A servo motor drives a greased reducer through the floor of a robot's arm. This part joins the motor to the arm, on the reducer's axis, and keeps the grease out of the arm. Distances run from the motor's face toward the reducer.
- Motor: 60 mm square, pilot 50 mm and 3 high, four M4 screws on a 70 mm circle, reaching 8 mm in from its face.
- Arm: flat seat at 9 mm in a round well of 104 mm; beyond it a 62 mm bore; four M4 threads on a 93 mm circle, at 45° to the motor's.
- Reducer: face at 17 mm. Its input hub, 25 mm across, starts at 4 mm and turns at up to 5,000 rpm. A washer on the hub's far end shuts its bore and keyway against grease.
- Motor torque up to 4 N m.
- Yearly need: 500.

Everything that matters here is round and must share one axis, so the adapter is turned from 6061, and only the screw holes are drilled afterwards.

A 102 mm flange, 9 mm thick, fills the space between motor face and arm seat, with 1 mm to spare in the well. The motor's M4 threads run right through it, and 8 mm of screw holds 4 N m with ease. The arm's screws stand at 93 mm, clear of the motor's sides, so the motor can stay on when the adapter is lifted out.

A spigot of 61.96 mm centres it in the arm and ends at 15.5 mm, short of the reducer. Grease has two ways out. Along the hub it is stopped by a standard 25 x 40 x 7 lip seal, pressed into a 40 mm bore. Round the spigot an O-ring does it, in a groove 2 mm wide and 1.2 deep.

CAD program (CadQuery, mm):

```python
"""Elbow adapter."""

import cadquery as cq

CLEAR = {3: 3.4, 4: 4.5, 5: 5.5, 6: 6.6, 10: 11}
FIT = 0.04  # comes off each spigot
LEAD_IN = 0.5
GROOVE_W = 2
GROOVE_DEPTH = 1.2
FRAME_60 = dict(pilot=50, pilot_h=3, pcd=70, m=4)
SEAL_OD = 40
SEAL_Z = 8
SEAL_NECK = 34
GREASE_Z = 15.5
ADAPTER_D, ADAPTER_T, ADAPTER_SPIGOT = 102, 9, 62
ADAPTER_SEAL_Z = 12
ADAPTER_GROOVE = ADAPTER_SPIGOT - 2 * GROOVE_DEPTH
ADAPTER_SCREWS_PCD = 93


def turned(profile):
    """Revolves a closed profile of (diameter, z) about z."""
    return (
        cq.Workplane("XZ")
        .polyline([(d / 2, z) for d, z in profile])
        .close()
        .revolve(360, (0, 0, 0), (0, 1, 0))
    )


def motor_bore(motor):
    return [
        (SEAL_OD + 2 * LEAD_IN, GREASE_Z),
        (SEAL_OD, GREASE_Z - LEAD_IN),
        (SEAL_OD, SEAL_Z),
        (SEAL_NECK, SEAL_Z),
        (SEAL_NECK, motor["pilot_h"] + 0.5),
        (motor["pilot"], motor["pilot_h"] + 0.5),
        (motor["pilot"], LEAD_IN),
        (motor["pilot"] + 2 * LEAD_IN, 0),
    ]


ADAPTER_OUTSIDE = [
    (ADAPTER_D - 2 * LEAD_IN, 0),
    (ADAPTER_D, LEAD_IN),
    (ADAPTER_D, ADAPTER_T),
    (ADAPTER_SPIGOT - FIT, ADAPTER_T),
    (ADAPTER_SPIGOT - FIT, GREASE_Z - LEAD_IN),
    (ADAPTER_SPIGOT - FIT - 2 * LEAD_IN, GREASE_Z),
]

groove = (
    cq.Workplane("XY", origin=(0, 0, ADAPTER_SEAL_Z))
    .circle(ADAPTER_SPIGOT / 2)
    .circle(ADAPTER_GROOVE / 2)
    .extrude(GROOVE_W / 2, both=True)
)
screw_holes = (
    cq.Workplane("XY")
    .polarArray(ADAPTER_SCREWS_PCD / 2, 0, 360, 4)
    .circle(CLEAR[4] / 2)
    .extrude(ADAPTER_T)
)
motor_holes = (
    cq.Workplane("XY")
    .polarArray(FRAME_60["pcd"] / 2, 45, 360, 4)
    .circle(FRAME_60["m"] / 2)
    .extrude(ADAPTER_T)
)

result = (
    turned(ADAPTER_OUTSIDE + motor_bore(FRAME_60))
    .cut(groove)
    .cut(screw_holes)
    .cut(motor_holes)
)
```
